Two bushes guide the 20 mm rod of a pump piston, and this part holds them in the housing. It is also the piston's front stop: the 38 mm piston head can hit its rear face with 1,400 N.

The housing gives a 42 mm bore with a shoulder at the rear, our datum, and a circlip whose rear face is 38.5 mm ahead. The part goes in from the front and must come out again for service, although it then lies 43 mm inside the housing. The bushes are 23 mm outside and 15 mm long, for a press fit, and should stand as far apart as the length allows. An M4 x 12 screw comes from above, 7.5 mm ahead of the datum, with its head seated 24.4 mm from the axis. It must not touch a bush. Plan for 1,500 a year.

I turn a plain thick ring from 6061-T6. Outside and bush bore are cut in one chucking, because any offset between them would put the rod off the drive's axis.

The outside is 41.95 mm, a sliding fit in 42, and the length of 38.5 mm fills the space from shoulder to circlip. A stop load of 1,400 N then passes straight through to the circlip and not to the top screw. The 23 mm bore runs right through, so one bush goes in from each end, with 7.5 mm between them.

The wall is 9.5 mm thick, enough for the screw's M4 thread. The screw's tip ends 12.4 mm from the axis, 0.9 mm outside the bush. Two M4 holes in the front face, 16 mm from the axis, take a handle. With it the fitter turns the part until the cross hole meets its screw, and later pulls it out.

The model, in CadQuery:

```python
"""Guide sleeve."""

import math
import cadquery as cq

LEAD_IN = 0.5  # chamfer where two pieces go together
SPIGOT_PLAY = 0.05
PITCH = {2: 0.4, 2.5: 0.45, 3: 0.5, 4: 0.7, 5: 0.8}  # metric coarse threads
STROKE, OVERRUN = 18, 0.5  # working stroke, and what is left to each hard stop
PISTON_X = 73
PISTON_HEAD_L = 32
SLEEVE_X = PISTON_X + PISTON_HEAD_L + STROKE + OVERRUN
SLEEVE_D = 42
SLEEVE_L = 38.5
BUSH_D = 23
SLEEVE_HANDLE = [(-16, 0), (16, 0)]  # two M4 holes, by which it is held, turned to its screw and pulled
TOP_SCREW_X = 131


def point_length(d, angle=118):
    """The length of a drill's point."""
    return d / 2 / math.tan(math.radians(angle / 2))


HANDLE_TAP = 8


def drilled_for(d, thread):
    """How deep the tap drill goes under a thread of that depth."""
    return thread + 2 * PITCH[d]


def bore(*corners):
    """A round hollow from (depth, diameter) corners, reaching back along x from x = 0."""
    return (
        cq.Workplane("XY")
        .polyline([(0, 0), *[(-depth, d / 2) for depth, d in corners]])
        .close()
        .revolve(360, (0, 0, 0), (1, 0, 0))
    )


def tapped_hole(d, thread):
    core, depth = d - PITCH[d], drilled_for(d, thread)
    return bore((0, d), (thread, d), (thread, core), (depth, core), (depth + point_length(core), 0))


sleeve = (
    cq.Workplane("YZ")
    .circle((SLEEVE_D - SPIGOT_PLAY) / 2)
    .circle(BUSH_D / 2)
    .extrude(SLEEVE_L)
    .edges("%CIRCLE")
    .chamfer(LEAD_IN)
)

top_screw = cq.Workplane("XY", origin=(TOP_SCREW_X - SLEEVE_X, 0, 0)).circle(4 / 2).extrude(SLEEVE_D / 2)
sleeve = sleeve.cut(top_screw)

for y, z in SLEEVE_HANDLE:
    sleeve = sleeve.cut(tapped_hole(4, HANDLE_TAP).translate((SLEEVE_L, y, z)))

result = sleeve
```
